Above a rover's deck, a balance bar turns ±9.2° about an upright post and links the two rocker arms. It is built as two plates 41 mm apart. You have the lower one, two a year.

Datum: the post's axis and this plate's top face; x runs along the bar. On top stand:
- a 100 mm spool flange, with four M5 on a 78 mm circle at 45°;
- eight 12 mm spacers, M5, at x ±106 and ±194, y ±26;
- two linear bearing blocks centred at x ±158, each with four M6 on 40 × 40 mm, fixed from below.

The post is 20 mm across where it passes through. A ball bearing, 32 mm outside with a 20.4 mm inner ring, ends flush with the top face. The post's shoulder lies 6 mm below that face.

Each rocker pushes with 360 N along y, at x ±276 and 21 mm up. Sun, rain and grit.

The push bends the plate in its own plane, where a flat strip is stiff. I laser-cut it from 5 mm 6061-T6, 412 × 68 mm, which leaves 1 mm over the post's shoulder.

The weakest section is at the inner spacers. There 360 N × 170 mm = 61 N m, on about 2,750 mm³ net of the holes, gives 22 MPa even if this plate worked alone. The push also acts 21 mm above the plate and tries to twist it. The spacers tie it to the upper plate as a box, which resists that.

The middle widens to a 100 mm disc that backs the spool's flange, with 60 mm fillets running into the strip. The bore is 27 mm. It covers the bearing's outer ring by 2.5 mm all round, and clears the inner ring and the post by more than 3 mm.

Screw holes are plain, 5.5 and 6.6 mm, so the piece needs no work after the laser but its powder coat.

The part in CadQuery (millimetres):

```python
"""Bar lower plate. z = 0 is its underside; the top face, the brief's datum, lies at z = 5."""

from math import cos, radians, sin
import cadquery as cq

CLEAR = {3: 3.4, 4: 4.5, 5: 5.5, 6: 6.6, 8: 9}
BLOCK_PITCH = 40
BAR_L, BAR_W, BAR_T, BAR_BLOCK_X, BAR_HOLE = 412, 68, 5, 158, 27
BAR_SPACERS = [(s * x, e * 26) for s in (-1, 1) for x in (106, 194) for e in (-1, 1)]
SPOOL_FLANGE = 100
SPOOL_PCD = 78
SIDES = (-1, 1)


def polar(radius, angle):
    return radius * cos(radians(angle)), radius * sin(radians(angle))


BLOCK_SCREWS = [(a * BLOCK_PITCH / 2, b * BLOCK_PITCH / 2) for a in SIDES for b in SIDES]
BAR_BLOCK_SCREWS = [(s * BAR_BLOCK_X + x, y) for s in SIDES for x, y in BLOCK_SCREWS]
SPOOL_SCREWS = [polar(SPOOL_PCD / 2, 45 + 90 * k) for k in range(4)]

blocks = True

part = (
    cq.Workplane("XY")
    .rect(BAR_L, BAR_W)
    .extrude(BAR_T)
    .edges("|Z")
    .fillet(8)
    .union(cq.Workplane("XY").circle(SPOOL_FLANGE / 2).extrude(BAR_T))
)

# The four corners where the flange meets the bar
part = (
    part.edges("|Z")
    .filter(lambda e: abs(e.Center().x) < SPOOL_FLANGE / 2)
    .fillet(60)
)

part = (
    part.faces(">Z")
    .workplane(origin=(0, 0, BAR_T))
    .hole(BAR_HOLE)
    .pushPoints(BAR_SPACERS + SPOOL_SCREWS)
    .hole(CLEAR[5])
)
if blocks:
    part = part.pushPoints(BAR_BLOCK_SCREWS).hole(CLEAR[6])

result = part
```
